Between the copper and the iron of a servo motor's stator, each slot needs insulation. Sizes in mm; radii are from the motor's axis, measured along the slot.
- Slot: 11.5 wide at radius 46.5, 19.1 at 60.7, floor at 62.2 and 7.9 wide; corners rounded by 0.5. It opens to the bore by a mouth 3 wide, between two tooth tips.
- The slotted iron is 69 long. A plastic end plate 2.5 thick, with the same slot, lies on each end.
- Wire 1.5 across is wound in afterwards through the mouth, by a 2.6 needle.
- A closing strip will later bear on the insulation beside the mouth, from inside.
- 600 V DC supply; up to 130 °C.
- 240,000 a year.

The wire must not lie against iron anywhere in the slot, including the backs of the tooth tips. So the liner follows the whole slot and ends in two lips under the tips. They leave a gap of 3.2 mm, 0.1 mm back from each edge of the mouth, where the needle can't catch them. The lips also give the closing strip its seat.

Polyester 0.5 mm thick withstands several kilovolts and is stiff enough to keep its shape while the coil is wound. It comes as a profile with the slot's section and is cut to length, so there is no folding at the machine.

The length is 75 mm, 3 mm past the iron at each end. That carries the liner through the end plate and 0.5 mm beyond. Its outer corners have a radius of 0.9 mm, more than the slot's 0.5, so it lies flat on the walls.

The model, in CadQuery:

```python
"""Slot liner."""

import math
import cadquery as cq

STACK_L = 76
SHEET = 0.5
END_SHEETS = 7
SLOTS = 12
TOOTH_W = 13
SLOT_TOP = 46.5
SLOT_FLOOR, SLOT_DEEP = 61.1, 62.2  # along the tooth, and along the slot
ACTIVE_L = STACK_L - 2 * END_SHEETS * SHEET
LINER_T, LINER_R, LINER_OVER, LINER_MOUTH = 0.5, 0.4, 3, 3.2  # its lips lie under the tooth tips


def turned(point, degrees):
    c, s = math.cos(math.radians(degrees)), math.sin(math.radians(degrees))
    return point[0] * c - point[1] * s, point[0] * s + point[1] * c


HALF_PITCH = 180 / SLOTS


def flank(along_slot, off=0):
    """The point of a slot's side, off from the tooth, that lies so far out along the slot."""
    c, s = turned((1, 0), HALF_PITCH)
    return turned(((along_slot - (TOOTH_W / 2 + off) * s) / c, -TOOTH_W / 2 - off), HALF_PITCH)


def slot_wall(off=0):
    """A slot along x, off from the iron: from under one tooth tip round its floor to under the other."""
    c, s = turned((1, 0), HALF_PITCH)
    knee = turned((SLOT_FLOOR - off, ((SLOT_FLOOR - off) * c - SLOT_DEEP + off) / s), HALF_PITCH)
    side = [flank(SLOT_TOP + off, off), turned((SLOT_FLOOR - off, -TOOTH_W / 2 - off), HALF_PITCH), knee]
    return [*[(x, -y) for x, y in side], *side[::-1]]


LINER_L = ACTIVE_L + 2 * LINER_OVER


def make_slot_liner():
    outside, inside = [
        cq.Workplane("XY").polyline(slot_wall(off)).close().extrude(LINER_L).edges("|Z").fillet(radius)
        for off, radius in ((0, LINER_R + LINER_T), (LINER_T, LINER_R))
    ]
    mouth = cq.Workplane("XY").center(SLOT_TOP, 0).rect(4 * LINER_T, LINER_MOUTH).extrude(LINER_L)
    return outside.cut(inside).cut(mouth)


result = make_slot_liner()
```
